Three of these contacts, side by side at a pitch of 27 mm, connect a robot to its charging dock; with 100 robots a year that makes 300. The dock's jaws take an upright contact up to 2 mm thick and 20 mm high, and need at least 25 mm of it clear of the insulating plate that carries it. In the plate's face is a groove 20.4 mm high and 2 mm deep. An M5 screw passes through the groove's floor 15 mm to one side of each contact's plane, in a brass sleeve 10 mm across that ends flush with the floor and takes the current to the lead. Two of them carry 15 A at 24 V, the third a signal. Each is pushed home with 50 N and may be pressed sideways at its tip with 20 N by a misaligned jaw. Rain reaches it.

Fifteen amps is little for any strip that fills the jaws: 20 x 1.9 mm gives 0.4 A/mm². Stiffness and corrosion matter more, so I use C260 brass sheet, which conducts well enough, bends cleanly and doesn't rust.

The blade is one laser-cut strip, bent once to an L. The 23 mm foot lies in the plate's groove, which stops it turning on its single screw. The neighbour's foot is then 4 mm away, enough at 24 V. The leg is 32 mm long, of which 2 mm are sunk in the groove, so 30 mm stand clear for the jaws.

A sideways 20 N at the tip bends the root with 0.6 N m, which is 50 MPa. The 5.5 mm hole is 15 mm from the leg's middle and leaves room for the screw's head beside the bend.

CAD program (CadQuery, mm):

```python
"""Charging blade. Its z points out of the plate, from the groove's floor at 0; its y is up on the robot, and the leg's middle is at x = -10."""

import cadquery as cq

T19 = 1.9
CLEAR = {3: 3.4, 4: 4.5, 5: 5.5, 6: 6.6, 8: 9}
BLADE_W = 20
BLADE_GROOVE = 2


def angle_section(plane, foot, leg, thick, radius):
    """A sheet bent once: its outer corner at the origin, the foot along +x and the leg along +y."""
    bend = radius + thick
    return (
        plane.moveTo(bend, 0)
        .lineTo(foot, 0)
        .lineTo(foot, thick)
        .lineTo(bend, thick)
        .tangentArcPoint((thick, bend), relative=False)
        .lineTo(thick, leg)
        .lineTo(0, leg)
        .lineTo(0, bend)
        .tangentArcPoint((bend, 0), relative=False)
        .close()
    )


blade = (
    angle_section(cq.Workplane("XZ", origin=(-11, 0, 0)), 23, 30 + BLADE_GROOVE, T19, 2)
    .extrude(BLADE_W / 2, both=True)
    .faces("<Z")
    .workplane(origin=(5, 0, 0))
    .hole(CLEAR[5])
)

result = blade
```
